Datum: x outward from the robot's centre line, y forward from its wheel axle, z up from the deck's top.
- Stiffens a 5 mm aluminium deck between a rear castor and the front suspension bracket.
- Castor pedestal under the deck: four M5 screws at x 87 and 133, y -193 and -147.
- Bracket: M6 screws at (105, 53) and (145, 53).
- Passing through: M12 damper (125, 25); 10.5 mm screw head (125, -1); hexagon post, 11.6 mm over corners (145, -52); cable grommet, 41 mm (135, -92).
- Load: 700 N upward at y -190 on a sill. The body's post at y -52 holds the deck down.
- Room: 50 mm high, but 22 mm near the deck's rounded rear corner; x up to 172.
- Low mass matters. 3,000 a year.

A flat doubler would add little stiffness, so the rib is a channel, open upward: 98 mm wide, 32 mm high and 267 mm long, in 3 mm 5052-H32, which bends without cracking and matches the deck. Even across the 42 mm cable hole its second moment is about 34,000 mm⁴, against 2,500 mm⁴ for a 240 mm width of the deck.

The largest moment is at the post: 700 N x 138 mm = 97 N m. Over 1,617 mm³ that gives 60 MPa, well under the yield of about 195 MPa, with the deck's help left out.

The walls fall to 16 mm at both ends over 40 mm, which keeps the rear corner under the 22 mm limit. Pedestal and bracket screws clamp the rib directly, and four more M5 holes tie it down between them. Laser cutting makes all holes in one go, and two bends finish the part.

The part in FreeCAD (millimetres):

```python
"""Right deck rib. Here z counts from the ground under the wheels, so the deck's top lies at z = 166; x and y are the brief's."""

import FreeCAD as App
import Part
from FreeCAD import Vector

FLOOR_Z = 33
FLOOR_T = 4
POST_L = 124
DECK_T = 5
FLOOR_TOP = FLOOR_Z + FLOOR_T
DECK_Z = FLOOR_TOP + POST_L
DECK_TOP = DECK_Z + DECK_T
BEND_R = 2
SIDES = (1, -1)


def both(*points):
    """Points at +x and at -x."""
    return [(s * p[0], *p[1:]) for s in SIDES for p in points]


def four(x, y):
    return both((x, y), (x, -y))


ROCKER_X = 125
PIVOT_Y = 75
WEB_SCREWS = four(20, 22)
BUMP_ARM = 76
BUMP_STOPS = both((ROCKER_X, PIVOT_Y + BUMP_ARM), (ROCKER_X, PIVOT_Y - BUMP_ARM))
DAMPER_ARM = 50
DAMPER_D = 12
REAR_DAMPERS = both((ROCKER_X, PIVOT_Y - DAMPER_ARM))
WEB_POINTS = both(*[(ROCKER_X + u, PIVOT_Y + v) for u, v in WEB_SCREWS])
REAR_POSTS = both((145, -52))
REAR_CASTORS = both((110, -170))
CASTOR_HOLES = four(23, 23)
CABLE_HOLES, CABLE_HOLE_D = both((135, -92)), 36
DECK_RIB_X, DECK_RIB_Y, DECK_RIB_H, DECK_RIB_T, DECK_RIB_TAPER = (71, 169), (-203, 64), 32, 3, (40, 16)
RIB_SCREWS = both(*[(x, y) for x in (87, 153) for y in (-122, -30)])
RIB_WEB_POINTS = [p for p in WEB_POINTS if p[1] < PIVOT_Y]


def holes(places, d, length=40):
    """Holes of that length, centred on the places."""
    return [Part.makeCylinder(d / 2, length, Vector(x, y, z - length / 2)) for x, y, z in places]


def bend_radius(t):
    return max(BEND_R, t) if t <= 3 else 1.5 * t


def round_bends(shape, y, z, radius):
    """Rounds the lengthwise edges at height z, whose middles lie at y."""
    edges = [e for e in shape.Edges if abs(e.CenterOfMass.y - y) < 0.01 and abs(e.CenterOfMass.z - z) < 0.01]
    return shape.makeFillet(radius, edges)


def around(centres, points):
    return [(x + u, y + v) for x, y in centres for u, v in points]


def make_right_deck_rib():
    (inner, outer), (rear, front), (run_out, drop), top = DECK_RIB_X, DECK_RIB_Y, DECK_RIB_TAPER, DECK_TOP + DECK_RIB_H
    middle = (rear + front) / 2
    bend = bend_radius(DECK_RIB_T)

    side = [(rear, DECK_TOP), (front, DECK_TOP), (front, top - drop), (front - run_out, top), (rear + run_out, top), (rear, top - drop)]
    outline = Part.makePolygon([Vector(inner, y, z) for y, z in side + side[:1]])
    rib = Part.Face(outline).extrude(Vector(outer - inner, 0, 0))
    rib = round_bends(rib, middle, DECK_TOP, bend + DECK_RIB_T)

    # The channel between the flanges, open at the top and at both ends
    channel = Part.makeBox(outer - inner - 2 * DECK_RIB_T, front - rear + 2, DECK_RIB_H,
                           Vector(inner + DECK_RIB_T, rear - 1, DECK_TOP + DECK_RIB_T))
    rib = rib.cut(round_bends(channel, middle, DECK_TOP + DECK_RIB_T, bend))

    cutters = []
    for points, d in ((around(REAR_CASTORS, CASTOR_HOLES) + RIB_SCREWS, 5.5), (RIB_WEB_POINTS, 6.6), (REAR_DAMPERS, DAMPER_D + 0.5),
                      (REAR_POSTS + BUMP_STOPS, 14), (CABLE_HOLES, CABLE_HOLE_D + 6)):
        cutters += holes([(*p, DECK_TOP) for p in points], d, 3 * DECK_RIB_T)
    return rib.cut(cutters).removeSplitter()


result = make_right_deck_rib()
Part.show(result)
```
